An air bellows lies along each digit of a therapy glove and would buckle sideways if left free. Design the piece that seats its second smooth band, counted from the wrist, on the hand wrap.

Datum: the bellows' axis, at the middle of the band.
- The band is 11.8 mm in diameter and 5.6 mm long, with 16 mm folds on both sides.
- The wrap's surface is 12 mm below the axis. It is stretch cloth and must stay free to stretch.
- A clip 5.4 mm long goes over the band from above. Its two legs stand 5.9 to 7.5 mm either side of the axis and end 9.8 mm below it. Catches on the legs reach in to 5.3 mm; their upper faces are 8.45 mm below the axis.
- As the finger curls, the 12.7 N thrust turns by up to about 30° here and lifts the band with about 7 N.

Yearly need: 150,000.

The clip needs something to snap under, and the cloth must not be stiffened. The piece is therefore a small plate with two posts, moulded in PP.

The plate is 14 x 11 x 1.2 mm and is sewn on like a button, through four 1.2 mm holes on a 4 mm square. The cloth is held only at its middle and can stretch under the rest.

The posts stand on both sides of the axis and are hollowed to the band's radius, so the band rests between them. Each has a ledge outside, 8.4 mm below the axis, that overlaps the clip's catch by 0.55 mm. Over two ledges 5.2 mm long, 7 N is only 1.2 MPa. A slope above each ledge spreads the clip as it goes on.

Notches in the plate's sides lie right under the ledges. The mould's lower half reaches up through them, so a two-part mould makes the undercuts without slides.

The model, in CadQuery:

```python
"""Root holder. A flat plate that is sewn on bare, with two posts on which the bellows' band rests."""

import cadquery as cq

BAND_R = 5.9
COLLAR_W = 5.4
SEAT = 10
PLATE_W, PLATE_L, PLATE_T, POST_X, POST_TOP, LEDGE_Z, LEDGE = 14, 11, 1.2, (3.6, 5.2), -3.6, -8.4, 0.55  # a holder, and the ledges that its collar (the clip) snaps under
STITCH_D, BUTTON_PITCH = 1.2, 4  # a holder is sewn on like a button, so the cloth is free to stretch under its plate
CLOTH = 2
WRAP_SEAT = SEAT + CLOTH  # from the bellows' axis down to the wrap
DRAFT = 1

seat = WRAP_SEAT

(inner, outer), top, ledge = POST_X, PLATE_T - seat, POST_X[1] + LEDGE + 0.1

plate = (
    cq.Workplane("XY", origin=(0, 0, -seat))
    .placeSketch(cq.Sketch().rect(PLATE_W, PLATE_L).vertices().fillet(1.5))
    .extrude(PLATE_T, taper=DRAFT)
    .rarray(BUTTON_PITCH, BUTTON_PITCH, 2, 2)
    .circle(STITCH_D / 2)
    .cutBlind(2 * PLATE_T)
    .rarray(2 * outer + 4, 1, 2, 1)
    .rect(4, COLLAR_W + 0.4)
    .cutBlind(2 * PLATE_T)
)

band = cq.Workplane("XZ").circle(BAND_R).extrude(2 * COLLAR_W, both=True)
sides = (
    cq.Workplane("XY", origin=(0, 0, top))
    .rect(PLATE_W, COLLAR_W - 0.2)
    .extrude(-top, taper=DRAFT)
)
post = (
    cq.Workplane("XZ")
    .polyline([
        (inner - 0.1, top),
        (outer, top),
        (outer, LEDGE_Z),
        (ledge, LEDGE_Z),
        (ledge, LEDGE_Z + 0.5),
        (outer, LEDGE_Z + 1.9),
        (outer - 0.05, POST_TOP),
        (inner, POST_TOP),
    ])
    .close()
    .extrude(COLLAR_W, both=True)
    .cut(band)
    .intersect(sides)
)

result = plate.union(post).union(post.mirror("YZ"))
```
